A coil head is closed at the top by this piece, then filled with epoxy through it. Zero is the bore axis at the piece's underside; y runs to the rear.

It rests on a sleeve, 160 outside, whose end is bored to 152 and may enter by 2 mm. Four M6 rods at ±85, ±45 clamp it through 12 mm washers, 3.3 kN each.

Passing upwards:
- the insulated bore, 23.9 mm, on the axis;
- two copper water headers, 18 mm, at 50, 40 and 60, 20. They are brazed together, so their spacing varies. They end at +16, where an earth lug lies on one.

A thermal switch, 17 mm across with two spade plugs, goes in at 34, 0 after the cure, and must be replaceable. An 18 mm core keeps its place free during pouring. Four cable clips with M4 screws sit on top, at 55, -65; -55, 65; 10, 65 and 60.5, 70.

The winding below carries 1,000 V. Yearly quantity: 40.

Clamping force and 1,000 V below call for a strong insulator: G10 glass-epoxy, 200 x 170 x 15 mm. All the milling is done from the underside, in one setting. At 15 mm it stays 1 mm below the headers' ends, so the earth lug lies on copper.

The rods pull 18 mm outside the sleeve's wall. Counting 60 mm of width, and 13 mm of thickness over the groove, the bending stress is 3,300 x 18 / (60 x 13² / 6) = 35 MPa. Under a washer the pressure is 3,300 / 79 = 42 MPa. G10 bears both.

The groove, 2 mm deep, has a 151.8 mm land inside it that centres the sleeve by its bored end.

There are two 26 mm windows. One, over the switch, leaves 4.5 mm all round it; the other, at -35, -40, is for pouring.

Header holes are 18.6 mm, to allow for brazing errors. The clip screws have M4 threads in the plate, so no nuts are needed beneath it.

The part in build123d (millimetres):

```python
"""Upper end plate. Zero here is the bore axis at the top face; the underside, the brief's zero, is at z = -15."""

from build123d import *

CLEAR = {4: 4.5, 5: 5.5, 6: 6.6, 8: 9, 10: 11}  # clearance holes
PLAY = 0.1  # in close seats
ROOM = 0.6  # in holes that take a bent piece or a brazed group
SEAT = 2  # depth of the sleeve's groove
ROD_X = 85
ROD_Y = 45
END_W = 200
END_D = 170
END_T = 15
END_R = 15
WINDOW_D = 26
SLEEVE_D = 160
SLEEVE_SEAT = 152
POUR_HOLE = (-35, -40)
SLEEVE_GROOVE = (SLEEVE_SEAT - 2 * PLAY, SLEEVE_D + 2)  # it centres the sleeve by its bored seat
WRAP_SEAT = 24
LOOP_OUTER = 40
LOOP_INNER = 20
HEADERS = [(50, LOOP_OUTER), (60, LOOP_INNER)]
HEADER_D = 18
SWITCH_X = 34
CLIP_SCREWS = [(55, -65), (-55, 65), (10, 65), (60.5, 70)]
UP = (Align.CENTER, Align.CENTER, Align.MIN)


def corners(x, y):
    return [(-x, -y), (x, -y), (x, y), (-x, y)]


RODS = corners(ROD_X, ROD_Y)


def drill(places, d):
    with Locations(*places):
        Hole(d / 2)


def ring(bore, outside, height):
    with BuildPart() as part:
        Cylinder(outside / 2, height, align=UP)
        Hole(bore / 2)
    return part.part


def slab(size, radius, low, high):
    with BuildPart() as part:
        with BuildSketch(Plane.XY.offset(low)):
            RectangleRounded(*size, radius)
        extrude(amount=high - low)
    return part.part


def end_plate(groove_z):
    with BuildPart() as part:
        add(slab((END_W, END_D), END_R, -END_T, 0))
        add(Pos(Z=groove_z) * ring(*SLEEVE_GROOVE, SEAT), mode=Mode.SUBTRACT)
        drill(RODS, CLEAR[6])
    return part.part


with BuildPart() as part:
    add(end_plate(-END_T))
    Hole(WRAP_SEAT / 2)
    drill([(SWITCH_X, 0), POUR_HOLE], WINDOW_D)
    drill(HEADERS, HEADER_D + ROOM)
    drill(CLIP_SCREWS, 4)  # M4

result = part.part
```
